A wheel arm on a tracked vehicle is built from two parallel steel plates. This part joins them at the pivot and carries the pivot's bearings.

- Datum: the arm's middle plane.
- Plates: 4.76 mm thick, inner faces at ±12.5 mm, bores 21.0 mm.
- Bearings: two plain bushes pushed in from the ends, 17 mm outside diameter, 11 mm long under a flange 23 mm across and 1 mm thick.
- The flanges must seat at ±17.76 mm, whatever the plates' thickness and paint, because they set the arm's end float.
- Both bearings must line up, since one pin runs through them.
- Wheel forces load the two bearings in opposite directions, the worse one with up to 4.8 kN.
- It works in mud and water.
- Quantity: 2,000 a year.

End float and alignment both point to one tube through both plates. It is turned from mild steel tube, with bore and seats cut in one chucking so that they share an axis, and then zinc plated.

The 17 mm bore runs straight through and takes a bearing at each end. The ends lie at ±17.76 mm, 0.5 mm proud of the plates, so the flanges seat on turned steel and never on paint.

The plates press onto 21.04 mm seats, 0.04 mm tight in their bores. Each stops against a 23 mm collar, 1.5 mm wide, which holds the inner faces 25 mm apart. The outer part of each bearing thus lies inside a plate, and the 4.8 kN has only a short way from bush to plate. Between the collars the tube is 20 mm in diameter. Chamfers of 0.5 mm lead plates and bushes in.

The model, in CadQuery:

```python
"""Pivot spacer. The tube that ties an arm's two plates together and holds both its plain bearings in line."""

import cadquery as cq

plate_t = 4.76
lead_in = 0.5
plate_v = 12.5
plate_out = plate_v + plate_t
liner_d = 17
flange_d = 23
tube_seat_d, tube_press, tube_waist, tube_collar_l = 21, 0.04, 20, 1.5
tube_half = plate_out + 0.5  # the flanges seat on the tube's turned ends, clear of the thickest plate and its coat, so the tube alone sets the 0.4 of float


def turned(*points):
    """The half section (radius, z) of a round piece."""
    return cq.Workplane("XZ").polyline(points).close()


bore, seat, collar, waist = liner_d / 2, (tube_seat_d + tube_press) / 2, flange_d / 2, tube_waist / 2
half = [(waist, plate_v - tube_collar_l), (collar, plate_v - tube_collar_l), (collar, plate_v), (seat, plate_v), (seat, tube_half - lead_in), (seat - lead_in, tube_half),
        (bore + lead_in, tube_half), (bore, tube_half - lead_in)]
tube = turned(*half, *[(x, -z) for x, z in reversed(half)]).revolve(360, (0, 0), (0, 1))

result = tube
```
